Housing of a 3D scanner on a robot. Datum: centre of the adapter's end face; d runs away from the robot, s sideways, h up. The scanner looks down.

- Adapter: four M6, 72 mm circle, at 45°.
- Optics plate: 348 mm wide, h −64 to 46, back face at d 10; M4 at s ±50, h −5 and −55.
- Lenses at d 38.4, front face at h −92: cameras at s ±126 through 46 mm holes, projector barrel at s 0 in a 52 mm seat.
- Camera hoods: two M4 each, diagonally 21 (d) and 34 (s) from the lens. Each stands on the rim of a hollow foot, 72 (d) × 96 mm (s), d 2.4 to 74.4.
- Sockets: four 16 mm press seats at h 77, s ±20 and ±60. Plugs stand 56 mm out towards the robot.
- Lid at d 76: M4 at (s, h) ±177/−84, ±176/20, ±108/86, ±60/−85.
- Grille, 60 × 76 mm, in each end: d 41, h −32.
- 52 W of heat; peak 100 N m at the adapter.
- 200 a year.

The shell is one deep box, open towards the lid, so the optics go in on their plate from that side and the mould's core draws the same way. At 200 a year it is sand-cast in A356; seats, windows and threads are then milled.

The optics plate is 348 mm wide, which makes the shell 374 mm wide at the lid. Walls are about 5 mm at the back. The front wall is about 7 mm at the lenses, where it holds the projector's barrel and the hoods' threads. The floor at the adapter is 10 mm thick, as it takes the M6 threads and the whole load. The plate rests on a face milled into the same floor, so the optics sit directly on the load path.

Plugs that stand 56 mm out would be the first thing to be knocked off. Their sockets stand in a bay 35 mm deep, so only 21 mm shows. Each end has a shallow pocket with a ledge for its grille.

The camera hoods need a seat all round. The edge towards the robot is bevelled, which alone would leave the front face flat only from d 7.8, and each hood would hang 5.5 mm over the bevel. The gap, up to 5 mm high, would let light and dust in behind the hood's window. So the bevel is filled under each hood, and the face is milled flat from d 2 at s 78 to 176 on both sides.

CAD program (FreeCAD, mm):

```python
"""Scanner shell. The origin lies 226 mm nearer the robot than the brief's datum: x = d + 226, y = s, z = h."""

import math
import FreeCAD as App
import Part
from FreeCAD import Vector


def polar(radius, angle):
    return radius * math.cos(math.radians(angle)), radius * math.sin(math.radians(angle))


def ring(diameter, count, first=0):
    """Places on a bolt circle."""
    return [polar(diameter / 2, first + 360 * k / count) for k in range(count)]


def corners(u, v, centre=(0, 0), r=None):
    """The corners of a rectangle of half sizes u and v, with a radius if one is given."""
    return [(centre[0] + a * u, centre[1] + b * v, *([r] if r else [])) for a, b in ((1, -1), (1, 1), (-1, 1), (-1, -1))]


PLATE = 6.35
DRAFT = math.tan(math.radians(1.5))
STOCK = 3
PITCH = {3: 0.5, 4: 0.7, 5: 0.8, 6: 1, 8: 1.25, 10: 1.5, 12: 1.75, 16: 2}
SCAN_FROM, SCAN_RIM, SCAN_TO, SCAN_FRONT, SCAN_REAR, SCAN_END, LEDGE, OPTICS_X = 226, 302, 316, -92, 100, 185, 261, 236
SCAN_OUTLINE = [(SCAN_END, SCAN_FRONT, 10), (SCAN_END, 22, 14), (105, SCAN_REAR, 14), (-105, SCAN_REAR, 14), (-SCAN_END, 22, 14), (-SCAN_END, SCAN_FRONT, 10)]
SCAN_SCREWS = [(side * y, z) for y, z in ((177, -84), (176, 20), (108, 86), (60, -85)) for side in (1, -1)]
SCAN_SOCKETS, SOCKET_D, PLUG_BAY = [(y, 77) for y in (-60, -20, 20, 60)], 16, (0, SCAN_REAR - 12)
GRILLE = (SCAN_FROM + 41, -32)
GRILLE_HALF = (30, 38)
GRILLE_SEAT = SCAN_END - 1
LENS_X = OPTICS_X + PLATE + 22
LENS_Y = 126
HOOD_HOLES = [(-21, -34), (21, 34)]
WINDOW_D = 52
ADAPTER_SCREWS, OPTICS_SCREWS = ring(72, 4, 45), corners(50, 25, (0, -30))
REAR_PANEL, INDICATORS, PANEL_Z = (LEDGE + 29, 8), [(LEDGE + 17 + 8 * k, -84) for k in range(3)], SCAN_REAR + 0.3


def point(axis, level, u=0, v=0):
    return Vector(*{"X": (level, u, v), "Y": (u, level, v), "Z": (u, v, level)}[axis])


def outline(points, place, inset=0):
    """A wire through corners (u, v) or (u, v, radius), moved inward by inset; place(u, v) gives the points in space."""
    at = [Vector(p[0], p[1], 0) for p in points]
    hand = math.copysign(1, sum(a.cross(b).z for a, b in zip(at, at[1:] + at[:1])))
    bends = []
    for k, p in enumerate(points):
        a, b = (at[k] - at[k - 1]).normalize(), (at[(k + 1) % len(at)] - at[k]).normalize()
        turn = math.atan2(a.cross(b).z, a.dot(b))
        corner = at[k] + Vector(0, 0, hand).cross(a + b) * (inset / (1 + a.dot(b)))
        r = max(p[2] - inset * math.copysign(1, turn * hand), min(p[2], 2)) if len(p) > 2 else 0
        if r:
            leg = r * math.tan(abs(turn) / 2)
            middle = corner + (b - a).normalize() * (r / math.cos(turn / 2) - r)
            bend = [corner - a * leg, middle, corner + b * leg]
        else:
            bend = [corner]
        bends.append([place(q.x, q.y) for q in bend])
    edges = []
    for bend, following in zip(bends, bends[1:] + bends[:1]):
        if len(bend) > 1:
            edges.append(Part.Arc(*bend).toShape())
        if (following[0] - bend[-1]).Length > 1e-6:
            edges.append(Part.LineSegment(bend[-1], following[0]).toShape())
    return Part.Wire(edges)


def section(axis, level, points, inset=0):
    """An outline across the axis at a level."""
    return outline(points, lambda u, v: point(axis, level, u, v), inset)


def prism(axis, points, a, b):
    """Extrudes corners from level a to level b."""
    return Part.Face(section(axis, a, points)).extrude(point(axis, b - a))


def drafted(axis, points, levels):
    """Lofts an outline through (level, inset)."""
    return Part.makeLoft([section(axis, level, points, inset) for level, inset in levels], True, True)


def spun(axis, profile, spots):
    """Revolves (radius, level) or (radius, level, fillet) about the axis at each spot."""
    solids = []
    for spot in spots:
        u, v = spot[:2]
        wire = outline(profile, lambda r, level: point(axis, level, u, v - r))
        solids.append(Part.Face(wire).revolve(point(axis, 0, u, v), point(axis, 1), 360))
    return solids


def boss(axis, d, a, b, spots):
    """A cast boss, d across at its top b, with draft down to a."""
    return spun(axis, [(0, a), (d / 2 + 2 * DRAFT * abs(b - a), a), (d / 2, b, 2), (0, b)], spots)


def bore(axis, d, a, b, spots):
    """A flat-bottomed bore from its mouth a to b."""
    return spun(axis, [(0, a), (d / 2, a), (d / 2, b), (0, b)], spots)


def blind(axis, d, drill, spare, a, b, spots):
    way = math.copysign(1, b - a)
    return spun(axis, [(0, a), (d / 2, a), (d / 2, b), (drill / 2, b), (drill / 2, b + way * spare), (0, b + way * (spare + drill / 2 * math.tan(math.radians(20))))], spots)


def tapped(axis, m, a, b, spots):
    """Blind threads from a to b; the tap drill runs three pitches further."""
    return blind(axis, m, round(m - PITCH[m] + 0.01, 1), 3 * PITCH[m], a, b, spots)


def side_pockets(out):
    """The triangular pocket beside each end of the plug bay, moved outward by out."""
    return [
        drafted("X", [(side * y, z, 4) for y, z in ((104, 28), (150, 28), (104, 72))], [(SCAN_FROM + 6 + out, 1.5 - out), (SCAN_FROM - 5, -out)])
        for side in (1, -1)
    ]


def scanner_shell_skin():
    skin = drafted("X", [(y, z - 2 * (z == SCAN_FRONT), r) for y, z, r in SCAN_OUTLINE], [(SCAN_RIM + STOCK, -2), (SCAN_FROM + 10, 0), (SCAN_FROM - 2, 11)])
    for side in (1, -1):  # fills the bevel under each camera hood, so that its foot seats all round
        skin = skin.fuse(drafted("X", corners(49.3, 8, (side * (LENS_Y + 1), SCAN_FRONT + 6), 2), [(SCAN_FROM + 12, 0), (SCAN_FROM + 2, 0.3)])).removeSplitter()
    skin = skin.cut(drafted("X", corners(88, 30, PLUG_BAY, 8), [(LEDGE - 2, 1.5), (SCAN_FROM - 5, 0)]))
    for pocket in side_pockets(0):
        skin = skin.cut(pocket)
    return skin


def scanner_shell_room():
    inside = [(math.copysign(min(abs(y), SCAN_END - 2), y), max(z, SCAN_FRONT + 3), r) for y, z, r in SCAN_OUTLINE]
    room = drafted("X", inside, [(SCAN_RIM + 6, 2.5), (SCAN_FROM + 11, 4.7), (SCAN_FROM + 4, 11)])
    room = room.cut(drafted("X", corners(93, 35, PLUG_BAY, 12), [(LEDGE + 4, 1.5), (SCAN_FROM - 5, 0)]))
    room = room.cut(drafted("X", corners(62, 54, (0, -14), 10), [(SCAN_FROM, 0), (OPTICS_X + 2, 2)]))
    for pocket in side_pockets(5):
        room = room.cut(pocket)
    room = room.cut(boss("X", 15, SCAN_FROM, SCAN_RIM + 10, [(y, z) for y, z in SCAN_SCREWS if z < 0]))
    for corner in (((101, 104), (101, 69, 7), (126, 94.5), (114, 106)), ((190, 13), (159, 13, 7), (180, 34.5), (192, 26))):  # the rear bosses fill their corners
        for side in (1, -1):
            room = room.cut(drafted("X", [(side * y, z, *r) for y, z, *r in corner], [(SCAN_RIM + 10, 0), (SCAN_FROM, -2.3)]))
    return max(room.removeSplitter().Solids, key=lambda solid: solid.Volume)


def hood_screws():
    return [(LENS_X + u, side * LENS_Y + v) for side in (1, -1) for u, v in HOOD_HOLES]


part = scanner_shell_skin().cut(scanner_shell_room())
for face, beyond in ((SCAN_RIM, SCAN_TO), (SCAN_FROM, SCAN_FROM - 10)):
    part = part.cut(prism("X", corners(200, 150), face, beyond))
part = part.cut(prism("Z", corners(60, 200, (LENS_X, 0)), SCAN_FRONT, SCAN_FRONT - 5))
part = part.cut(prism("X", corners(70, 60, (0, -14), 10), OPTICS_X, OPTICS_X + 5))
part = part.cut(tapped("X", 4, SCAN_RIM, SCAN_RIM - 10, SCAN_SCREWS))
part = part.cut(bore("X", 6, SCAN_FROM, OPTICS_X, ADAPTER_SCREWS))
part = part.cut(bore("X", 4, SCAN_FROM, OPTICS_X, OPTICS_SCREWS))
part = part.cut(bore("X", 24, LEDGE - 5, LEDGE, SCAN_SOCKETS))
part = part.cut(bore("X", SOCKET_D, LEDGE, LEDGE + 8, SCAN_SOCKETS))
part = part.cut(bore("Z", 46, SCAN_FRONT, SCAN_FRONT + 12, [(LENS_X, y) for y in (-LENS_Y, LENS_Y)]))
part = part.cut(bore("Z", WINDOW_D, SCAN_FRONT, SCAN_FRONT + 12, [(LENS_X, 0)]))
part = part.cut(bore("Z", 4, SCAN_FRONT, SCAN_FRONT + 14, hood_screws()))
for side in (1, -1):
    part = part.cut(prism("Y", corners(*GRILLE_HALF, GRILLE, 6), side * GRILLE_SEAT, side * (SCAN_END + 5)))
    part = part.cut(prism("Y", corners(GRILLE_HALF[0] - 4, GRILLE_HALF[1] - 4, GRILLE, 6), side * (SCAN_END - 9), side * GRILLE_SEAT))
part = part.cut(prism("Z", corners(6, 66, REAR_PANEL, 5), PANEL_Z, SCAN_REAR + 5))
for spot in INDICATORS:
    part = part.cut(prism("Z", corners(2, 4.5, spot, 2), PANEL_Z, SCAN_REAR + 5))

result = part.removeSplitter()
Part.show(result)
```
